The middle piece of a small cross-slot coupling turns a servo motor's encoder with its shaft, allowing for a slight offset between the two but no backlash at all. Its neighbours are two hard-anodised hubs, 20 mm across, whose faces stand 7.7 mm apart; each has a dog across its face, 4.00 mm wide and 4 mm high, narrowing to 3.2 mm at the tip, and the two dogs lie at right angles. Each hub's 8 mm bore runs on through its dog, so that the two dogs, together 0.3 mm higher than the gap, don't meet in the middle. The motor's rear shield leaves a 48 mm hole round it, the torque is only the friction of the encoder's bearings, it runs at up to 6,000 rpm and 110 °C, fitters must be able to join it blind, and 5,000 are needed a year.

To follow without backlash, the disc has to grip the dogs, so its slots are 3.92 mm wide, 0.08 mm under the dog. That calls for a plastic that springs, and still does at 110 °C: unfilled PPSU. The ring is injection moulded. The slots are milled afterwards, since moulding scatter would use up the 0.08 mm.

At 6.5 mm thick, the disc leaves 0.6 mm to each hub, so it never binds endways. Each slot is 4 mm deep, and the dog stops 0.6 mm short of its floor.

Two 4 mm slots from opposite sides would meet in the middle of a 6.5 mm disc. The 13 mm bore removes that middle, and 2.5 mm of floor remains under each slot.

The slot mouths open by 0.4 mm on each side. With the narrowed dog tips, the parts find each other from about 4 degrees off.

CAD program (CadQuery, mm):

```python
"""Coupling disc."""

import math
import cadquery as cq

COUPLING_D = 20
TONGUE_W = 4
TONGUE_H = 4
DISC_T = 6.5
DISC_SLOT, DISC_BORE = TONGUE_W - 0.08, 13  # the unfilled disc springs over the hard-anodised dogs, so that the encoder follows without backlash
DOG_LEAD, DOG_LEAD_ANGLE = 0.4, 30  # on dogs and slots: they find each other from 4 degrees off
DOG_LEAD_L = DOG_LEAD / math.tan(math.radians(DOG_LEAD_ANGLE))


def profile(*points):
    """A half section of (diameter, z) points, to revolve about z."""
    return cq.Workplane("XZ").polyline([(d / 2, z) for d, z in points]).close()


def bevelled(plane, width, z_root, z_tip, lead):
    """The section of a dog or a slot, whose width changes by lead on each side at z_tip."""
    side = [(width / 2, z_root), (width / 2, z_tip - math.copysign(DOG_LEAD_L, z_tip - z_root)), (width / 2 + lead, z_tip)]
    return cq.Workplane(plane).polyline(side + [(-x, z) for x, z in side[::-1]]).close()


def disc_moulding():
    """Parted at half height."""
    return profile(
        (DISC_BORE + 0.15, 0),
        (COUPLING_D - 0.15, 0),
        (COUPLING_D, DISC_T / 2),
        (COUPLING_D - 0.15, DISC_T),
        (DISC_BORE + 0.15, DISC_T),
        (DISC_BORE, DISC_T / 2),
    ).revolve(360, (0, 0, 0), (0, 1, 0))


disc = disc_moulding()
for plane, floor, mouth in (("YZ", TONGUE_H, 0), ("XZ", DISC_T - TONGUE_H, DISC_T)):
    disc = disc.cut(bevelled(plane, DISC_SLOT, floor, mouth, DOG_LEAD).extrude(COUPLING_D, both=True))

result = disc
```
